This cap closes the front of an underwater glider's pressure hull at 1,000 m (10 MPa, proof 12.5 MPa) in seawater; 40 are needed a year. Taking the hull tube's end face as datum, the tube is Ø220 outside, with a Ø206 mouth 11 deep, then a Ø204 H8 seal bore from 14 to 38, and eight M5 screws come in radially at 7.5, the first 22.5° from the vertical. Ahead of the datum, a flooded nose with a Ø211 lap starts at 10 and is held by six radial M4 at 19, two of them level with the axis.

The sensors stand on a face 76 ahead of the datum: a 7/16-20 salinity probe 26 above the axis, a 7/16-20 spare connector 33 to one side and 2 up, and, 24 below the axis, an altimeter with a Ø11.1 stud 24 long, a 6 thick nut and a Ø3 locating pin 12 lower. The customer's sensors, up to 4 kg, need four M5 on an 84 circle, and a zinc anode one M5.

The sensors want a flat face and the pressure wants a dome, so I use both: a flat crown of Ø100 on a curved shoulder. The crown is 16 thick. Over its inner radius of 52, proof pressure gives at most 1.25 × 12.5 × (52/16)² = 165 MPa with a free edge, against 240 for 6061-T6. The ports raise that locally, which the proof test has to clear. With its nut, the altimeter's stud needs 22 of its 24.

The spigot is 36 long and carries two grooves for 194 × 3.53 O-rings, 15 and 22 from the shoulder, so both rings seal beyond the screws. The M5 holes are blind, and no screw opens a leak path. The Ø204 f7 spigot centres the cap; a Ø205.8 band fills the tube's wider mouth.

Turning suits this round shape and puts seal diameter, shoulder and nose seat on one axis. Two notches in the shoulder let a lever part the joint. The cap is hard-anodised and painted against seawater, but the anode's seat is masked bare, since the zinc protects only metal that it touches.

CAD program (FreeCAD, mm):

```python
"""Front cap. z runs aft from the tube's end face, so the sensors' face is at -76; y is up."""

import math
import FreeCAD as App
import Part
from FreeCAD import Vector

HULL_R = 110
SEAL_BORE_R = 102  # 204 H8
SPIGOT_R = SEAL_BORE_R - 0.04  # 204 f7
SCREW_BORE_R, SCREW_BORE_L = 103, 11  # the O-rings, 205.5 across, pass the screw holes untouched
PILOT_R = SCREW_BORE_R - 0.1
SPIGOT_L = 36  # its nose is guided in the seal bore before the first O-ring reaches the screw holes
SPIGOT_BORE_R, MOUTH_R = 89, 95
GROOVE_W = 4.8
GROOVE_DEPTH = 2.8
GROOVES = (15, 22)  # from the shoulder
JOINT_SCREWS, JOINT_SCREW_IN = 8, 7.5
NOTCH_D, NOTCH_IN, NOTCH_DEPTH = 18, 6, 3  # two pry notches in the shoulder
CAP_BAND, CAP_T = 10, 28
DOME_H, CROWN_T, CROWN_R = 76, 16, 50
PORT_D, PORT_PITCH = 11.11, 1.27  # 7/16-20 UNF, for underwater bulkhead connectors
CTD_PORT, ALTIMETER_PORT, PAYLOAD_PORT = (0, 26), (0, -24), (-33, 2)
PAYLOAD_SCREW_R = 42  # four M5 for a mission's own sensors
ALTIMETER_PIN = 12
FRONT_ANODE = (33, 2)
LAP_R = 105.5
SEAT_R = LAP_R - 0.2
LAP = CAP_T - CAP_BAND
FAIRING_SCREWS = 6
PLUS_Z = (0, 0, 1)
COARSE = {2: 0.4, 3: 0.5, 4: 0.7, 5: 0.8, 6: 1}


def polar(radius, count, first=45):
    angles = [math.radians(first + k * 360 / count) for k in range(count)]
    return [(radius * math.cos(a), radius * math.sin(a)) for a in angles]


def around(centre, points):
    return [(centre[0] + x, centre[1] + y) for x, y in points]


def on_face(points, z):
    return [((x, y, z), PLUS_Z) for x, y in points]


def radial(radius, z, count, first=0):
    return [((radius * x, radius * y, z), (-x, -y, 0)) for x, y in polar(1, count, first)]


def section(path):
    """Half the section of a round piece, as (radius, z).

    A point with a third number is reached by an arc of that radius, anticlockwise if positive.
    """
    edges = []
    for a, b in zip([path[-1], *path], path):
        start, end = Vector(a[0], 0, a[1]), Vector(b[0], 0, b[1])
        if len(b) == 3:
            chord = end - start
            rise = abs(b[2]) - math.sqrt(b[2] ** 2 - (chord.Length / 2) ** 2)
            outward = Vector(chord.z, 0, -chord.x).normalize()
            middle = (start + end) * 0.5 + outward * math.copysign(rise, b[2])
            edges.append(Part.Arc(start, middle, end).toShape())
        else:
            edges.append(Part.LineSegment(start, end).toShape())
    return Part.Face(Part.Wire(edges))


def turned(path):
    return section(path).revolve(Vector(0, 0, 0), Vector(0, 0, 1), 360)


def plain(mouths, d, depth, pitch=0, blind=False):
    """Cutters for like holes, each from its mouth along a direction. They start 1 mm outside the mouth."""
    r, core = d / 2, round(d - pitch, 1) / 2
    drill_depth = depth + 2 * pitch * blind
    wall = [(r, -1), (r, depth)]
    if pitch and blind:
        wall += [(core, depth), (core, drill_depth)]
    point = drill_depth + 0.6 * core * blind
    cutter = turned([(0, -1), *wall, (0, point)])
    return [
        cutter.transformed(App.Placement(Vector(*at), App.Rotation(Vector(0, 0, 1), Vector(*along))).toMatrix())
        for at, along in mouths
    ]


def tapped(mouths, d, depth, pitch=0, blind=True):
    return plain(mouths, d, depth, pitch=pitch or COARSE[d], blind=blind)


def groove(root_r, z, width=GROOVE_W):
    return turned([(root_r, z), (root_r + 5, z), (root_r + 5, z + width), (root_r, z + width)])


def recess(points, d, top, depth):
    return [Part.makeCylinder(d / 2, depth, Vector(x, y, top - depth)) for x, y in points]


SPIGOT = [(PILOT_R, 0), (PILOT_R, SCREW_BORE_L), (SPIGOT_R, SCREW_BORE_L + 1.5), (SPIGOT_R, SPIGOT_L - 2), (SPIGOT_R - 0.7, SPIGOT_L)]
SPIGOT_MOUTH = [(MOUTH_R + 3, SPIGOT_L), (MOUTH_R, SPIGOT_L - 8), (MOUTH_R, 19), (SPIGOT_BORE_R, 13)]
GROOVE_R = SEAL_BORE_R - GROOVE_DEPTH
NOTCHES = polar(HULL_R - NOTCH_IN + NOTCH_D / 2, 2, 135)

CAP_RIM = [(SEAT_R - 1, -CAP_T), (SEAT_R, 1 - CAP_T), (SEAT_R, -CAP_BAND), (HULL_R, -CAP_BAND), (HULL_R, 0)]
AFT_CAP_RIM_HOLES = [
    *tapped(radial(PILOT_R, JOINT_SCREW_IN, JOINT_SCREWS, 180 / JOINT_SCREWS), 5, 8.5),  # blind, outside the seal line
    *tapped(radial(SEAT_R, -CAP_BAND - LAP / 2, FAIRING_SCREWS), 4, 9.5),
]
DOME_OUTSIDE = [(CROWN_R, -DOME_H), (SEAT_R - 6, -CAP_T, 90)]
DOME_INSIDE = [*SPIGOT_MOUTH, (SPIGOT_BORE_R, -24), (CROWN_R + 2, CROWN_T - DOME_H, -80), (0, CROWN_T - DOME_H)]
FRONT_CAP_WET_HOLES = [
    *tapped(on_face([CTD_PORT, (-PAYLOAD_PORT[0], PAYLOAD_PORT[1])], -DOME_H), PORT_D, CROWN_T, PORT_PITCH, blind=False),
    *plain(on_face([ALTIMETER_PORT], -DOME_H), 11.2, CROWN_T),
    *plain(on_face(around(ALTIMETER_PORT, [(0, -ALTIMETER_PIN)]), -DOME_H), 3.2, 5, blind=True),
    *tapped(on_face([(-FRONT_ANODE[0], FRONT_ANODE[1]), *polar(PAYLOAD_SCREW_R, 4)], -DOME_H), 5, 9.5),
]

cap = turned([(0, -DOME_H), *DOME_OUTSIDE, *CAP_RIM, *SPIGOT, *DOME_INSIDE])
cap = cap.cut([groove(GROOVE_R, z) for z in GROOVES])
cap = cap.cut(recess(NOTCHES, NOTCH_D, 0, NOTCH_DEPTH))
cap = cap.cut(FRONT_CAP_WET_HOLES + AFT_CAP_RIM_HOLES)

result = cap
Part.show(result)
```
